- Internal gear of a two-stage planetary wheel drive in a robotic mower; it stands still and takes the reaction of both stages.
- Datum: its motor-side face, z = 0. The gear housing's face is at z = 25.
- First stage: sun 12 teeth, three planets of 30 at z 0.5 to 8.5, centres on radius 12.6 mm.
- Second stage: sun 16 teeth, four planets of 28 at z 14.4 to 24.4, on radius 13.2 mm.
- All planets: module 0.6, 20 degrees, profile shift -0.3.
- Round spigots of 41.6 mm on motor flange and housing enter the ends by 0.4 and 0.5 mm.
- Four 2.9 mm screws (45, 135, 225, 315 degrees) and two 3 mm spring pins (0, 180) run from flange to housing on radius 25.6 mm.
- It passes a chassis opening of 60.3 mm.
- Peak 12 N m at the wheel: 11.7 N m reaction, 114 N per second-stage tooth.
- Greased, sealed in. 60,000 a year.

Both stages close on the same count: 12 + 2 x 30 = 72 and 16 + 2 x 28 = 72. So one tooth form runs the full 25 mm, and a broach can cut it in a straight pass. The blank is turned from C45 tube and drilled before broaching.

Steel suits the load: 114 N on 10 mm of face at module 0.6 is 19 MPa before the tooth's form factor.

The teeth carry the planets' shift of -0.3. Their tips stand on 41.8 mm, which leaves the 41.6 mm spigots about 0.1 mm a side to centre the ring.

The outside is 58 mm. That clears the chassis opening by about 1 mm a side and leaves 1.8 mm of steel on both sides of the 3.2 mm screw holes. The two 3.0 mm pin holes take the torque, 11.7 / (2 x 0.0256) = 229 N each, so the screws only have to clamp.

The model, in FreeCAD:

```python
"""Ring gear. z counts outward from the mower's middle plane: the motor-side face, z = 0 in the brief, lies at z = 116 here."""

import math
import FreeCAD as App
import Part
from FreeCAD import Vector

BOARD_SCREW = dict(d=2.9, length=9.5, pilot=2.3, clear=3.2, boss=6)
MODULE, SHIFT, BACKLASH = 0.6, 0.3, 0.06
RING_TEETH = 72
RING_FROM = 116
RING_TO = 141
RING_OD = 58
TIE_SCREWS = (25.6, 4, 45)
RING_PINS = (TIE_SCREWS[0], 2, 0)
RING_PIN = (3, 36)


def polar(radius, angle):
    return Vector(radius * math.cos(math.radians(angle)), radius * math.sin(math.radians(angle)), RING_FROM)


def toothed(module, teeth, shift=0.0, addendum=1.0, dedendum=1.25, thinner=BACKLASH):
    """The outline of involute teeth of 20 degrees, the first of them on x."""
    pitch, angle = module * teeth / 2, math.radians(20)
    base, tip, root = pitch * math.cos(angle), pitch + module * (addendum + shift), pitch - module * (dedendum - shift)
    involute = lambda a: math.tan(a) - a
    half = lambda r: math.degrees((module * (math.pi / 2 + 2 * shift * math.tan(angle)) - thinner) / (2 * pitch) + involute(angle) - involute(math.acos(min(base / r, 1))))
    start, edges = max(base, root), []
    radii = (start, (start + tip) / 2, tip)
    for a in (k * 360 / teeth for k in range(teeth)):
        rising, falling = [polar(r, a - half(r)) for r in radii], [polar(r, a + half(r)) for r in radii[::-1]]
        foot, heel, following = polar(root, a - half(root)), polar(root, a + half(root)), polar(root, a + 360 / teeth - half(root))
        if root < base:
            edges.append(Part.makeLine(foot, rising[0]))
        edges += [Part.Arc(*rising).toShape(), Part.makeLine(rising[2], falling[0]), Part.Arc(*falling).toShape()]
        if root < base:
            edges.append(Part.makeLine(falling[2], heel))
        edges.append(Part.makeLine(heel, following))
    return Part.Face(Part.Wire(edges))


def ring_teeth():
    return toothed(MODULE, RING_TEETH, -SHIFT, 1.25, 0.85, -BACKLASH)


def polar_holes(diameter, radius, count, start):
    return [Part.makeCylinder(diameter / 2, RING_TO - RING_FROM, polar(radius, start + k * 360 / count)) for k in range(count)]


def make_ring_gear():
    height = RING_TO - RING_FROM
    ring = Part.makeCylinder(RING_OD / 2, height, Vector(0, 0, RING_FROM))
    ring = ring.cut(ring_teeth().extrude(Vector(0, 0, height)))
    return ring.cut(polar_holes(BOARD_SCREW["clear"], *TIE_SCREWS) + polar_holes(RING_PIN[0], *RING_PINS))


result = make_ring_gear()
Part.show(result)
```
